- Joins a robot's elbow to the reducer that rolls its forearm, and encloses the gears between. Datum: the elbow's end face.
- Elbow: six M6 threads on a 162 mm circle, 54° apart, with the wide gap toward the motor; two 6 mm dowels on 160 mm, 72° to either side of the motor.
- Reducer: fixed case 142 mm diameter, 30 long, with ten M6 threads in its back on 128 mm, in two fives: 27.5° apart, each five centred 90° from the motor. Its output, also 142 mm, turns and ends 50 mm from the back.
- A wheel, 66 mm over its teeth, reaches 19 mm behind the reducer. A 30 mm cable liner turns in its centre and needs a 42 by 7 mm seal.
- Motor: from the elbow's side, 48 mm off the axis; pilot 50 mm, M4 on 70 mm, pinion 34 mm over its teeth.
- Forearm, on the output: has a 4 mm hole for a setting gauge. At zero it stands 15° from the motor, counterclockwise as seen from the forearm; the case needs a like hole in line with it.
- Grease must stay in. About 260 N m bending, 216 N m torque.
- 40 a year.

Nearly every seat is round about one axis, so I turn the case from 6061 bar, 180 mm across and 81 mm long. At 40 a year that beats paying for a pattern.

A 12 mm wall at the back holds the liner's seal. Next comes a 72 mm room for the wheel, then the 142 mm reducer seat at 33 mm. Past the seat the bore opens to 146 mm, which gives the turning output 2 mm all round. The rim stops 2 mm short of the output's end face, so it covers the reducer.

The motor's seat is milled off centre from the back: a 50 mm pilot bore with an O-ring recess, and a 38 mm bore for the pinion.

The reducer is screwed from behind before the case goes on. The six elbow screws then enter from the front, down deep counterbores in the rim.

The part in CadQuery (millimetres):

```python
"""J4 gear case."""

import math
import cadquery as cq

CLEAR = {6: 6.6}
SINK = {6: 11}
GEAR_CASE_T = 33
J4_MODULE, J4_WHEEL_TEETH, J4_PINION_TEETH = 1, 64, 32
J4_CENTRES = J4_MODULE * (J4_WHEEL_TEETH + J4_PINION_TEETH) / 2
SERVO_PILOT, SERVO_CIRCLE = 50, 70
MOTOR_RING_WIDTH, MOTOR_RING_DEPTH = 2, 1.2  # recess for the O-ring round the motor's spigot
J4_UNIT_D = 142


def ring(count, circle, start=0.0, step=None):
    """Points on a bolt circle."""
    turns = [math.radians(start + k * (step or 360 / count)) for k in range(count)]
    return [(circle / 2 * math.cos(t), circle / 2 * math.sin(t)) for t in turns]


def blind_hole(d, depth, drill_d, drill_depth):
    """A reamed or tapped hole with its drill point, running down from the origin."""
    r = drill_d / 2
    tip = r / math.tan(math.radians(59))
    return (
        cq.Workplane("XZ")
        .polyline([(0, 0), (r, 0), (r, -drill_depth), (0, -drill_depth - tip)])
        .close()
        .revolve(360, (0, 0, 0), (0, 1, 0))
        .union(cq.Workplane("XY").circle(d / 2).extrude(-depth))
        .solids()
        .val()
    )


J4_CASE_POINTS = ring(5, 128, 35, 27.5) + ring(5, 128, 215, 27.5)
LINER_D = 30
LINER_SEAL = (LINER_D, 42, 7)
NOSE_POINTS = ring(6, 162, 45, 54)
NOSE_DOWELS = ring(2, 160, 72, 216)
GEAR_CASE_L, GEAR_WALL, GEAR_CASE_GRIP, J4_CASE_SINK, J4_MARK = 81, 12, 38, 7, 15
LINER_SEAL_Z, J4_SEAT_DEPTH, J4_PINION_ROOM = GEAR_WALL - LINER_SEAL[2], 4, 38

# turned body: outside going up, bore coming down
body = (
    cq.Workplane("XZ")
    .polyline([
        (89, 0), (90, 1), (90, GEAR_CASE_L - 5), (88, GEAR_CASE_L),
        (J4_UNIT_D / 2 + 2, GEAR_CASE_L), (J4_UNIT_D / 2 + 2, GEAR_CASE_T + 10),
        (J4_UNIT_D / 2, GEAR_CASE_T + 8), (J4_UNIT_D / 2, GEAR_CASE_T),
        (36, GEAR_CASE_T), (36, GEAR_WALL),
        (LINER_SEAL[1] / 2, GEAR_WALL), (LINER_SEAL[1] / 2, LINER_SEAL_Z),
        (LINER_D / 2 + 0.5, LINER_SEAL_Z), (LINER_D / 2 + 0.5, 0),
    ])
    .close()
    .revolve(360, (0, 0, 0), (0, 1, 0))
)

# the bore for the motor's spigot, with the recess for its O-ring, and room for the pinion
r = SERVO_PILOT / 2
motor_seat = (
    cq.Workplane("XZ", origin=(J4_CENTRES, 0, 0))
    .polyline([
        (0, 0), (r + MOTOR_RING_WIDTH, 0), (r + MOTOR_RING_WIDTH, MOTOR_RING_DEPTH),
        (r + 0.3, MOTOR_RING_DEPTH), (r, MOTOR_RING_DEPTH + 0.3), (r, J4_SEAT_DEPTH),
        (J4_PINION_ROOM / 2, J4_SEAT_DEPTH), (J4_PINION_ROOM / 2, GEAR_CASE_T), (0, GEAR_CASE_T),
    ])
    .close()
    .revolve(360, (0, 0, 0), (0, 1, 0))
)
body = body.cut(motor_seat)

top = cq.Workplane("XY", origin=(0, 0, GEAR_CASE_L))
bottom = cq.Workplane(cq.Plane((0, 0, 0), (1, 0, 0), (0, 0, -1)))
motor_face = cq.Workplane(cq.Plane((J4_CENTRES, 0, 0), (1, 0, 0), (0, 0, -1)))

# counterbored screw holes
body = (
    body.copyWorkplane(top)
    .pushPoints(NOSE_POINTS)
    .cboreHole(CLEAR[6], SINK[6], GEAR_CASE_L - GEAR_CASE_GRIP)
)
body = (
    body.copyWorkplane(bottom)
    .pushPoints(J4_CASE_POINTS)
    .cboreHole(CLEAR[6], SINK[6], J4_CASE_SINK, GEAR_CASE_T + 1)
)

# one of the two holes across a joint that a setting pin or gauge lines up at its zero
mark = math.radians(J4_MARK)
mark_face = cq.Workplane(cq.Plane(
    (90 * math.cos(mark), 90 * math.sin(mark), GEAR_CASE_L - 12),
    (0, 0, 1),
    (math.cos(mark), math.sin(mark), 0),
))
mastering = blind_hole(4, 5, 3.8, 5)
body = (
    body.copyWorkplane(mark_face)
    .pushPoints([(0, 0)])
    .cutEach(lambda loc: mastering.moved(loc), True)
)

# reamed dowel holes
dowel = blind_hole(6, 9, 5.8, 9)
body = (
    body.copyWorkplane(bottom)
    .pushPoints(NOSE_DOWELS)
    .cutEach(lambda loc: dowel.moved(loc), True)
)

# M4 threads for the motor
thread = blind_hole(4, 9, 3.3, 9 + 2 * 0.7)
body = (
    body.copyWorkplane(motor_face)
    .pushPoints(ring(4, SERVO_CIRCLE, 45))
    .cutEach(lambda loc: thread.moved(loc), True)
)

result = body
```
